- Job: joins a robot's fixed base to the reducer its column turns on, and stops the column.
- Datum: the base's top face and the column's axis.
- Base: 310 bore, ten M8 threads on a 364 circle from 18°, a 12 mm dowel standing 20 high, 182 behind the axis.
- Reducer: output face 32 up, 189.95 across; twelve M10 threads on a 150 circle from 15°, and on the same circle two 6.02 mm holes for a locating pin, left and right. Its turning case, 256 across, starts 40 up. Grease leaves it at radius 86, on the left.
- Cable sleeve: 59.95 across, flange 16 up, four 5.5 mm holes on a 78 circle.
- Index bracket: two 5.5 mm holes, 16 apart, 152 to the right, 36 up.
- Striker: a 30 mm bar, 63 to 103 up, in front at zero. It must turn 150° each way, then meet a crash pad 40 square and 50 long, held by an M6 screw through its middle, at radius 174, with 75 kN and 25 mm of stroke.
- Tilting moment 5 kN m. 300 needed yearly.

Two loads matter: 5 kN m of tilting through the reducer's screws, and a 75 kN blow on the stop. I cast the ring in ductile iron with the stop as part of it, since a bolted stop would need its own dowels. It is sand-cast with a core under the dish and milled from below and above.

The web under the reducer is 16 mm thick. Twelve M10 on 150 mm see at most 4 × 5,000 / (12 × 0.15) = 11 kN each. A 190 mm recess centres the reducer, and a 309.8 mm spigot centres the ring in the base.

The stop is a wedge behind the axis. Its flanks are set so that the striker lies square on the pad at half stroke, 157° round; first touch comes two to three degrees past 150. A foot 98 mm wide rises to 58 mm, so only 23 mm of wedge bends, at roughly 200 MPa. A drilled way leads the old grease out to a plug.

CAD program (FreeCAD, mm):

```python
"""Neck ring. z is measured from the floor, so the base's top face lies at z = 180; +x is the front and +y the left. J1 is the column's axis."""

import math
import FreeCAD as App
import Part
from FreeCAD import Vector

STOCK = 3                                  # machining stock on castings
DRAFT = math.tan(math.radians(1))          # on cast walls
LEAD = 0.5                                 # lead-in chamfer
CAST_SLIP = 0.2
PITCH = {5: 0.8, 6: 1, 9.7: 0.907}
CORE = {5: 4.2, 6: 5, 9.7: 8.8}
G1_8 = 9.7
GREASE_WAY, PORT_DEPTH = 7, 10             # the drilled way behind a grease port, and the port's thread
DOWEL = (6, 20)
SHEAR_DOWEL = (12, 40)
SHEAR_HOLE = SHEAR_DOWEL[1] / 2 + 2
CLEAR = {8: 9, 10: 11}
Z = Vector(0, 0, 1)
UP, DOWN = Vector(0, 0, 1), Vector(0, 0, -1)
CENTRE = [Vector(0, 0, 0)]


def polar(r, *angles):
    return [Vector(r * math.cos(math.radians(a)), r * math.sin(math.radians(a)), 0) for a in angles]


def ring(d, count, first=0):
    return polar(d / 2, *(first + 360 * k / count for k in range(count)))


def drilled(on, way, at, d, depth):
    return [Part.makeCylinder(d / 2, depth + 1, on + p - way, way) for p in at]


def tapped(on, way, at, size, depth):
    return drilled(on, way, at, size, depth) + drilled(on, way, at, CORE[size], depth + 2 * PITCH[size])


def facing(on, way, d, at=CENTRE, stock=STOCK + 1):
    return [Part.makeCylinder(d / 2, stock, on + p - way * stock, way) for p in at]


def dowel_hole(on, way, at, dowel=DOWEL):
    """The hole that a dowel is pressed into."""
    return drilled(on, way, at, dowel[0], dowel[1] / 2)


def slip_hole(on, way, at, dowel=DOWEL, depth=12):
    """The hole of the piece that slides onto a dowel."""
    return drilled(on, way, at, dowel[0] + 0.02, depth)


def between(screws, count=1):
    """Where a reducer's dowel lies on its ring of screws; the reducer has a second hole opposite."""
    return ring(2 * screws[0].Length, count, 270)


def revolved(points):
    """A solid of revolution about Z from (radius, z) corners."""
    corners = [Vector(r, 0, z) for r, z in points]
    return Part.Face(Part.makePolygon(corners + corners[:1])).revolve(Vector(0, 0, 0), Z, 360)


def rounded(points, r):
    """A closed wire through the points, with its corners rounded."""
    corners = []
    for i, p in enumerate(points):
        before = (points[i - 1] - p).normalize()
        after = (points[(i + 1) % len(points)] - p).normalize()
        half = before.getAngle(after) / 2
        reach = r / math.tan(half)
        inward = (before + after).normalize()
        corners.append((p + before * reach, p + inward * (r / math.sin(half) - r), p + after * reach))
    edges = []
    for i, (start, middle, end) in enumerate(corners):
        edges.append(Part.Arc(start, middle, end).toShape())
        edges.append(Part.LineSegment(end, corners[(i + 1) % len(corners)][0]).toShape())
    return Part.Wire(edges)


def block(x, y, z0, z1, r=4, draft=2):
    """A drafted pad with round corners; x and y are (from, to) at its root."""
    def section(z):
        t = abs(z - z0) * draft * DRAFT
        return rounded([Vector(x[0] + t, y[0] + t, z), Vector(x[1] - t, y[0] + t, z),
                        Vector(x[1] - t, y[1] - t, z), Vector(x[0] + t, y[1] - t, z)], r)
    return Part.makeLoft([section(z0), section(z1)], True, True)


PAD_SIDE = 40
PAD_LONG = 50
PAD_STROKE = 25
DECK_D = 394
DECK_Z = 180
DECK_BORE = 310
DECK_RING = ring(364, 10, 18)
DECK_DOWEL = ring(364, 1, 180)                                                      # under the J1 anvil, whose blow it takes
NECK_FLANGE_Z, NECK_TOP, NECK_UNDER = 191, 216, 196
NECK_CONE = (336, 252)
J1_OUT_D, J1_OUT_Z, J1_OUT_RING = 190, 212, ring(150, 12, 15)
SLEEVE_D = 60
SLEEVE_RING = ring(78, 4, 45)
STRIKER_BAR, ANVIL_FOOT_Z = 30, 238
J1_STOP_Z, J1_STOP_SPREAD, J1_STOP_R = 261, 23, 174                                 # at half stroke a striker so wide lies at the angle spread, square on its pad at radius r
ZERO_SCREWS = [Vector(-8, -152, 0), Vector(8, -152, 0)]
J1_DRAIN, J1_DRAIN_R = Vector(0, 160, 205), 86                                      # lets the old grease out of the J1 reducer
NECK, NECK_BELOW, J1_OUT = Z * NECK_TOP, Z * NECK_UNDER, Z * J1_OUT_Z
NECK_SPIGOT_Z = DECK_Z - 8


def pad_seats():
    """The anvil's two flanks, each about the middle of its pad."""
    back = STRIKER_BAR / 2 + PAD_LONG - PAD_STROKE / 2
    seats = []
    for side in (1, -1):
        out, across = polar(1, 180 + side * J1_STOP_SPREAD, 180 + side * (J1_STOP_SPREAD + 90))
        seats.append((Z * J1_STOP_Z + out * J1_STOP_R - across * back, out, across))
    return seats


def pad_holes():
    holes = []
    for middle, out, across in pad_seats():
        normal = (across + Z * DRAFT).normalize()
        holes += tapped(middle, normal * -1, CENTRE, 6, 13)
    return holes


def anvil(root, stock=0):
    """A drafted wedge that rises from so far below the middle of its pads."""
    def section(z):
        near, far = z * DRAFT - PAD_SIDE / 2 - 2, PAD_SIDE / 2 + 3 - 2 * z * DRAFT
        left, right = [[middle + out * x - across * (z * DRAFT) + Z * z for x in (near, far)]
                       for middle, out, across in pad_seats()]
        return rounded([left[0], left[1], right[1], right[0]], 2)
    return Part.makeLoft([section(-root), section(PAD_SIDE / 2 + stock)], True, True)


def neck_shell():
    r, spigot, low, top = DECK_D / 2, DECK_BORE / 2 + STOCK, NECK_SPIGOT_Z - STOCK, NECK_TOP + STOCK
    body = revolved([(27, NECK_UNDER - STOCK), (90, NECK_UNDER - STOCK), (112, NECK_UNDER + 2), (132, NECK_UNDER - 4), (143, low), (spigot - 0.5, low),
                     (spigot, DECK_Z - STOCK), (r, DECK_Z - STOCK), (r - 0.3, NECK_FLANGE_Z - 1), (r - 1.3, NECK_FLANGE_Z),
                     (NECK_CONE[0] / 2, NECK_FLANGE_Z), (NECK_CONE[1] / 2 - 5, top), (27.5, top)])
    pads = [block((-177, -132), (-49, 49), NECK_FLANGE_Z - 2, ANVIL_FOOT_Z, 12, 1),
            anvil(J1_STOP_Z - DECK_Z + STOCK, STOCK),
            block((-14, 14), (120, J1_DRAIN.y + 0.3), NECK_FLANGE_Z - 2, NECK_TOP - 1, 4, 1),
            block((-19, 19), (-164, -120), NECK_FLANGE_Z - 2, top)]
    for pad in pads:
        body = body.fuse(pad).removeSplitter()
    return body


def spigot_cuts():
    r, outer = (DECK_BORE - CAST_SLIP) / 2, (DECK_D + 22) / 2
    rim = revolved([(r - LEAD, NECK_SPIGOT_Z), (outer, NECK_SPIGOT_Z), (outer, DECK_Z), (r, DECK_Z), (r, NECK_SPIGOT_Z + LEAD)])
    return (facing(Z * NECK_SPIGOT_Z, UP, DECK_BORE + 10) + [rim]
            + slip_hole(Z * DECK_Z, UP, DECK_DOWEL, SHEAR_DOWEL, SHEAR_HOLE))


def under_cuts():
    r = SLEEVE_D / 2
    seat = revolved([(0, NECK_UNDER), (r + LEAD, NECK_UNDER), (r, NECK_UNDER + LEAD), (r, NECK_UNDER + 17), (0, NECK_UNDER + 17)])
    return (facing(NECK_BELOW, UP, 184) + [seat]
            + drilled(NECK_BELOW, UP, J1_OUT_RING, CLEAR[10], 17)
            + tapped(NECK_BELOW, UP, SLEEVE_RING, 5, 11.5))


def top_cuts():
    r = J1_OUT_D / 2
    seat = revolved([(0, NECK_TOP), (r + LEAD, NECK_TOP), (r, NECK_TOP - LEAD), (r, J1_OUT_Z), (0, J1_OUT_Z)])
    deck = Z * (NECK_FLANGE_Z - 1)
    return (facing(NECK, DOWN, NECK_CONE[1] + 4) + [seat]
            + facing(deck, DOWN, 16, DECK_RING)
            + drilled(deck, DOWN, DECK_RING, CLEAR[8], 14)
            + dowel_hole(J1_OUT, DOWN, between(J1_OUT_RING))
            + drilled(J1_OUT, DOWN, [Vector(0, J1_DRAIN_R, 0)], GREASE_WAY, J1_OUT_Z - J1_DRAIN.z)
            + [Part.makeBox(56, 62, STOCK + 1, Vector(-28, -174, NECK_TOP))]
            + tapped(NECK, DOWN, ZERO_SCREWS, 5, 11)
            + [Part.makeBox(56, 76, STOCK + 1, Vector(-208, -38, J1_STOP_Z + PAD_SIDE / 2))])


def drain_cuts():
    way, depth = Vector(0, -1, 0), J1_DRAIN.y - J1_DRAIN_R + 4
    tip = Part.makeCone(GREASE_WAY / 2, 0, 0.3 * GREASE_WAY, J1_DRAIN + way * depth, way)
    return drilled(J1_DRAIN, way, CENTRE, GREASE_WAY, depth) + [tip] + tapped(J1_DRAIN, way, CENTRE, G1_8, PORT_DEPTH)


neck = neck_shell()
for tool in spigot_cuts() + under_cuts() + top_cuts() + drain_cuts() + pad_holes():
    neck = neck.cut(tool)

result = neck.removeSplitter()
Part.show(result)
```
